This panel closes the front of a glass lifter's housing and carries its instruments. Keep it under 2 kg. Dimensions are from the centre, x and y along the sides.

The housing is 570 mm square with a 250 mm square window. M5 nuts sit 275 mm out on each side, at 0 and ±182 mm along it, and at 135 mm on each axis beside the window. On the diagonals, hose blocks end at 371 mm; the couplings beyond must be reachable from the front.

Instruments:

- gauge, 40 mm across, on its own bracket, showing through at (-92, 226);
- selector cup, 56 mm, at (-216, 86), with three M3 screws on a 32.5 mm radius, the first toward +x;
- charge meter, M28, at (-92, -183);
- two M22 lamps at (-110, -234) and (-74, -234).

It must lift off for service. 100 a year, used under cover.

The housing's lips support the panel all round, so it can stay flat, with no folds. I cut it by laser from 2 mm 5052 aluminium. It weighs about 1.4 kg; the same sheet in steel would weigh about 4 kg and break the limit.

The outline is the housing's 570 mm square with its corners cut off 372 mm from the centre. That just covers the hose blocks and leaves the couplings open to the hand. Corners have a 3 mm radius.

The sixteen screw holes are 5.5 mm and lie 10 mm from the edge. The gauge hole is 44 mm, because the gauge stays on its bracket and the panel must lift off over it with 2 mm to spare all round. The other instruments are clamped to the panel and come away with it, so their holes have only 0.4 mm of play: 56.4, 28.4 and 22.4 mm. Powder coating protects the face.

CAD program (FreeCAD, mm):

```python
"""Cover."""

import math
import FreeCAD as App
import Part
from FreeCAD import Vector

CLEAR = {3: 3.4, 4: 4.5, 5: 5.5, 8: 9}
SIDE, WINDOW, CORNER_CUT = 570, 250, 372
SHEET = 2
COVER_SCREW_AT, COVER_SCREW_PITCH, LINER_SCREW_AT = 275, 182, 135
GAUGE_AT = (-92, 226)
GAUGE_HOLE = 44
SELECTOR_AT = (-216, 86)
CUP_D = 56
CUP_SCREW_R = 32.5
METER_AT = (-92, -183)
METER_THREAD = 28
LAMPS_AT = [(-110, -234), (-74, -234)]
PANEL_THREAD, PANEL_PLAY = 22, 0.4  # IEC 60947-5-1 22 mm mounting


def turned_by(point, angle):
    c, s = math.cos(math.radians(angle)), math.sin(math.radians(angle))
    return point[0] * c - point[1] * s, point[0] * s + point[1] * c


def ring_of(radius, count):
    return [turned_by((radius, 0), 360 * k / count) for k in range(count)]


def round_upright_edges(solid, radius):
    return solid.makeFillet(radius, [e for e in solid.Edges if e.BoundBox.ZLength > SHEET / 2])


LIP_SCREWS = [turned_by((COVER_SCREW_AT, k * COVER_SCREW_PITCH), 90 * side) for side in range(4) for k in (-1, 0, 1)]
LINER_SCREWS = ring_of(LINER_SCREW_AT, 4)
CUP_SCREWS = [(SELECTOR_AT[0] + x, SELECTOR_AT[1] + y) for x, y in ring_of(CUP_SCREW_R, 3)]

# Square sheet with its corners cut off at 45 degrees
half_edge = CORNER_CUT * math.sqrt(2) - SIDE / 2
corners = [Vector(*turned_by((SIDE / 2, y), 90 * side), 0) for side in range(4) for y in (-half_edge, half_edge)]
outline = Part.makePolygon(corners + corners[:1])
plate = round_upright_edges(Part.Face(outline).extrude(Vector(0, 0, SHEET)), 3)

window = Part.makeBox(WINDOW, WINDOW, SHEET, Vector(-WINDOW / 2, -WINDOW / 2, 0))
cutters = [round_upright_edges(window, 1)]
for places, d in [(LIP_SCREWS + LINER_SCREWS, CLEAR[5]), (CUP_SCREWS, CLEAR[3]), ([GAUGE_AT], GAUGE_HOLE), ([SELECTOR_AT], CUP_D + PANEL_PLAY),
                  ([METER_AT], METER_THREAD + PANEL_PLAY), (LAMPS_AT, PANEL_THREAD + PANEL_PLAY)]:
    for x, y in places:
        cutters.append(Part.makeCylinder(d / 2, SHEET, Vector(x, y, 0)))

result = plate.cut(cutters)
Part.show(result)
```
